Between each two neighbouring number rings of a pipette's volume counter, a small wheel must pass on the carry, turning the lower ring 36° each time, and lock that ring in between. It turns on a fixed 1.5 mm steel pin, 9.8 mm from the rings' axis; counted up from the underside of the lower ring's gear, that gear (20 teeth, module 0.7, shift -0.2, 14.9 mm over the tips) fills 0 to 1.2 mm, the upper ring's one or five pairs of matching carry teeth 1.3 to 2.5 mm, and its 14.9 mm locking rim, notched over each pair, 2.5 to 3.6 mm, with full 14.9 mm drums below and above. The acetal rings run dry and load it only with their friction, there is 5 mm of room round the pin's centre, the wheels follow each other every 6 mm on the pin, and three in each pipette make 300,000 a year.

A carry has to move the lower ring by a tenth of a turn, which is two of its 20 teeth. With eight teeth the pinion then makes exactly a quarter turn and always comes to rest in the same attitude.

All eight teeth are 2.3 mm long and span both the gear and the carry teeth. Every second one runs on to 3.3 mm, into the plane of the locking rim. At rest two long teeth straddle the rim, so the pinion can't turn until the notch comes round.

The teeth are thinned by 0.06 mm for backlash, and a shift of 0.2 thickens their roots. The drum below and the rim above hold them endways with 0.2 mm of play.

The hub is 5.8 mm long, which limits tilt on the pin and leaves 0.2 mm to the next pinion. The bore is 1.6 mm. I mould it in PA6, which runs dry against acetal and steel.

The part in CadQuery (millimetres):

```python
"""Carry pinion. Meshes with one ring's gear and the next one's carry teeth. Every second tooth is long and rides on the locking rim.
Z = 0 is its underside, which sits 0.1 above the underside of the lower ring's gear."""

from math import acos, cos, pi, radians, sin, tan
import cadquery as cq

PLAY = 0.2
RING_PITCH = 6
FACE_W = 2.4
CARRY_W, LOCK_W, RING_GAP = 1.2, 1.1, 0.1  # the counter's four rings have 0.5 of end play in all; teeth and rim stay engaged with all of it between two rings
MODULE, THINNING = 0.7, 0.06
PINION = (8, 0.2, 2.1, 3.5)
PINION_BORE = 1.6
PINION_ROOT = PINION[2]
RING_H, FACE_TOP = RING_PITCH - RING_GAP, CARRY_W + LOCK_W + FACE_W
GEAR_W = RING_H - FACE_TOP


def tooth(teeth, shift, root, tip):
    """One 20 degree involute tooth along X; each flank is radial to the base circle, then an arc through three of its points."""
    pressure = radians(20)
    base = MODULE * teeth / 2 * cos(pressure)
    middle = (2 * base + tip) / 3

    def flank(r, side):
        roll = acos(min(base / r, 1))
        half = (pi / 2 + 2 * shift * tan(pressure) - THINNING / MODULE) / teeth + tan(pressure) - pressure - tan(roll) + roll
        return r * cos(half), side * r * sin(half)

    return (
        cq.Workplane("XY")
        .moveTo(*flank(root - PLAY, -1))
        .lineTo(*flank(base, -1))
        .threePointArc(flank(middle, -1), flank(tip, -1))
        .threePointArc((tip, 0), flank(tip, 1))
        .threePointArc(flank(middle, 1), flank(base, 1))
        .lineTo(*flank(root - PLAY, 1))
        .close()
    )


short, teeth = GEAR_W + CARRY_W - RING_GAP, PINION[0]
long = short + LOCK_W - RING_GAP

pinion = (
    cq.Workplane("XY")
    .circle(PINION_ROOT)
    .circle(PINION_BORE / 2)
    .extrude(RING_PITCH - PLAY)
)
for i in range(teeth):
    height = long if i % 2 else short
    pinion = pinion.union(
        tooth(*PINION).extrude(height).rotate((0, 0, 0), (0, 0, 1), i * 360 / teeth)
    )

result = pinion
```
